A small brushed motor drives each rear wheel of a toy car through plastic gears. Design the first gear, the one on the motor shaft.

Measure along the shaft from the motor's mounting face. The motor's nose ends at 1.6 mm, and the gearbox wall begins at 8.5 mm. The shaft is 2 mm steel, knurled, and ends at 9.4 mm in a recess of that wall. The mating wheel is nylon: module 0.5, 36 teeth, 20° pressure angle, cut with a profile shift of -0.25 module. It lies between 2.5 and 5.7 mm, on a centre 12 mm from the shaft. The stage must reduce 3:1.

The motor stalls at 4.4 mN·m and runs free at 12,000 rpm. The box is covered and greased. The gear goes on with a hand press, from the shaft's end. There are two in each toy, so 400,000 a year.

A 3:1 stage with a 36-tooth wheel needs 12 teeth, and the 12 mm centre distance then fits module 0.5. So few teeth would be undercut at the root. I shift the profile out by 0.25 module, which matches the wheel's inward shift and keeps the centres where they are.

Load is small. At stall the teeth see 4.4/3 = 1.5 N, about 3 MPa over the 3.2 mm of shared width. Moulded acetal carries that easily and runs well against nylon.

The gear is 5 mm long and sits from 2.2 to 7.2 mm. It covers the whole wheel, with 0.6 mm free at the motor's nose and 1.3 mm at the wall. The extra length is there for grip on the shaft. The bore is 1.96 mm, pressed over the knurl, with a small lead-in at the end that goes on first. About 1.5 mm of plastic remains between bore and tooth root.

The model, in OpenSCAD:

```openscad
// Motor pinion. Its end toward the motor lies at z = 0, which is 2.2 mm from the motor's mounting face.

$fn = 96;

GRIP = 0.04;  // a pressed bore under its pin; each such pin is knurled, and the knurl stands about 0.1 a side proud
DRIVE_MODULE = 0.5;
DRIVE_PINION = 12;
SHIFT = 0.25;  // of the module: pinions are shifted out and wheels in
BACKLASH = 0.16;
WIDTH = 5;
FLANK_STEPS = 12;
eps = 0.1;

function polar(r, degrees) = r * [cos(degrees), sin(degrees)];

function turn(p, degrees) = [
    p.x * cos(degrees) - p.y * sin(degrees),
    p.x * sin(degrees) + p.y * cos(degrees)
];

function reverse(points) = [for (i = [len(points) - 1 : -1 : 0]) points[i]];

// The centre of the circle through three points.
function centre(a, b, c) =
    let (
        u = b - a,
        v = c - a,
        d = 2 * (u.x * v.y - u.y * v.x)
    )
    a + [v.y * (u * u) - u.y * (v * v), u.x * (v * v) - v.x * (u * u)] / d;

// An arc from a through b to c, of less than half a turn.
function arc(a, b, c, steps) =
    let (
        o = centre(a, b, c),
        start = atan2(a.y - o.y, a.x - o.x),
        end = atan2(c.y - o.y, c.x - o.x),
        sweep = (end - start + 540) % 360 - 180
    )
    [for (i = [0 : steps]) o + polar(norm(a - o), start + sweep * i / steps)];

// A bore from z0 up to z1 with a lead-in at z0.
module mouth(d, z0, z1, lead = 0.3) {
    translate([0, 0, z0 - eps])
        cylinder(h = z1 - z0 + eps, d = d);
    translate([0, 0, z0 - eps])
        cylinder(h = lead + 0.15 + eps, r1 = d / 2 + lead + eps, r2 = d / 2 - 0.15);
}

// An involute spur gear of 20 degrees about z, with a tooth on +x.
module teeth(m, count, width, shift = 0) {
    pitch = m * count / 2;
    base = pitch * cos(20);
    root = pitch + m * (shift - 1.25);
    tip = pitch + m * (shift + 1);
    low = max(base, root);

    function involute(r) = let (a = acos(min(base / r, 1))) tan(a) * 180 / PI - a;
    function half(r) =
        m * (PI / 2 + 2 * shift * tan(20) - BACKLASH / 2) / 2 / pitch * 180 / PI
        + involute(pitch) - involute(r);
    function at(r) = polar(r, half(r));

    flank = concat(
        root < low ? [at(root)] : [],
        arc(at(low), at((low + tip) / 2), at(tip), FLANK_STEPS)
    );
    tooth = concat([for (p = flank) [p.x, -p.y]], reverse(flank));

    linear_extrude(height = width)
        polygon([for (k = [0 : count - 1]) for (p = tooth) turn(p, k * 360 / count)]);
}

difference() {
    teeth(DRIVE_MODULE, DRIVE_PINION, WIDTH, SHIFT);
    mouth(2 - GRIP, 0, WIDTH + 1, 0.2);
}
```
